- Keeps a robot's toothed track belt from wandering sideways on its upper run.
- Datum: z = 0 on the outer face of the track's side plate; y = 0 at the tips of the belt's teeth; x along the belt.
- The belt's edge runs 2.3 mm outside the plate. Belt and cleats together reach from y 0 to 14.5.
- The plate has two M4 threads at x ±7, y −11.
- Turning discs leave x ±16 free above y −17.
- The belt runs at up to 0.63 m/s and may push sideways with 100 N while the robot turns.
- Grit, mud and rain; no lubrication.
- Eight per robot, 480 a year.

Belt edges rub here without grease, so the guide is acetal, milled from plate. Below the belt it sits flat on the side plate. From y −4 upward it is cut back 3.5 mm, which leaves 1.2 mm between its face and the belt's edge: a belt that runs true doesn't touch it.

The face goes up to y 26, 11.5 mm past the cleats, so a belt that lifts still meets it. That part is 7.5 mm thick and 26 mm wide. With 100 N at the cleats' tips the stress at the step is 100 × 18.5 × 6 / (26 × 7.5²) = 7.6 MPa, low for acetal.

Two M4 cap screws in 3.5 mm counterbores hold it. The shape is symmetrical about its middle, so the same piece fits both sides of the belt and both ends of the run.

CAD program (CadQuery, mm):

```python
"""Track guide."""

import cadquery as cq

CLEAR = {2.5: 2.9, 3: 3.4, 4: 4.5, 5: 5.5, 6: 6.6, 8: 9}
GUIDE_SCREWS = [(-7, -11), (7, -11)]

guide = (
    cq.Workplane("XY", origin=(-13, -17, 0))
    .box(26, 43, 11, centered=False)
    .edges("|Z and <Y")
    .fillet(4)
    .edges("|Z and >Y")
    .fillet(8)
)
guide = guide.cut(cq.Workplane("XY", origin=(-14, -4, 0)).box(28, 31, 3.5, centered=False))
guide = (
    guide.faces(">Z")
    .workplane(origin=(0, 0, 0))
    .pushPoints(GUIDE_SCREWS)
    .cboreHole(CLEAR[4], 8, 3.5)
)

result = guide
```
